This post hangs under a machine's base plate and holds a levelling foot. Datum is the floor, with the machine on its castors: the plate's underside is then at 143 mm.

From above, an M12 × 30 countersunk screw comes through the 12 mm plate, flush with its top. From below comes a bought foot with an M16 stem. Its thread runs from 25 to 76 mm above its sole, and an 8 mm locknut tightens against the post. For rolling, the sole hangs 13 mm clear; for parking, it is screwed down to the floor.

Three posts share an empty machine of 343 kg, so about 1.1 kN each. They are removed before the machine is used. Indoor use, 300 a year.

The height follows from the foot. At 88 mm long, the post ends 55 mm above the floor. With the sole raised for rolling, that leaves room for the 8 mm locknut and 9 mm of bare thread. With the sole on the floor, 76 − 55 = 21 mm of M16 stays engaged, about 1.3 diameters.

Raised, the stem reaches 34 mm into the post, so the lower thread is 45 mm deep. The plate screw enters by 18 mm and has 22 mm of thread. Allowing for the deeper tapping drills, about 10 mm remains between the two holes at their full diameters, and about 2.5 mm of solid metal between the tips of their 118° drill points.

It is a plain turned piece, 70 mm in diameter, with 1 mm chamfers. Free-cutting steel suits a part that is mostly drilling and tapping, and 1.1 kN hardly loads it. Chrome protects the surface.

CAD program (CadQuery, mm):

```python
"""Foot post; z = 0 is its lower end, 55 above the floor."""

import cadquery as cq

PITCH = {3: 0.5, 4: 0.7, 5: 0.8, 6: 1, 8: 1.25, 10: 1.5, 12: 1.75, 16: 2}
POST_D = 70
POST_H = 88
POST_CHAMFER = 1
POST_TOP_THREAD = 22
POST_FOOT_THREAD = 45


def tap(body, face, d, depth):
    """A blind thread, drilled three pitches deeper."""
    body = body.faces(face).workplane(origin=(0, 0, 0)).hole(d, depth)
    return (
        body.faces(face)
        .workplane(origin=(0, 0, 0))
        .hole(d - PITCH[d], depth + 3 * PITCH[d])
    )


post = (
    cq.Workplane("XY")
    .circle(POST_D / 2)
    .extrude(POST_H)
    .edges("%CIRCLE")
    .chamfer(POST_CHAMFER)
)
post = tap(post, ">Z", 12, POST_TOP_THREAD)
post = tap(post, "<Z", 16, POST_FOOT_THREAD)

result = post
```
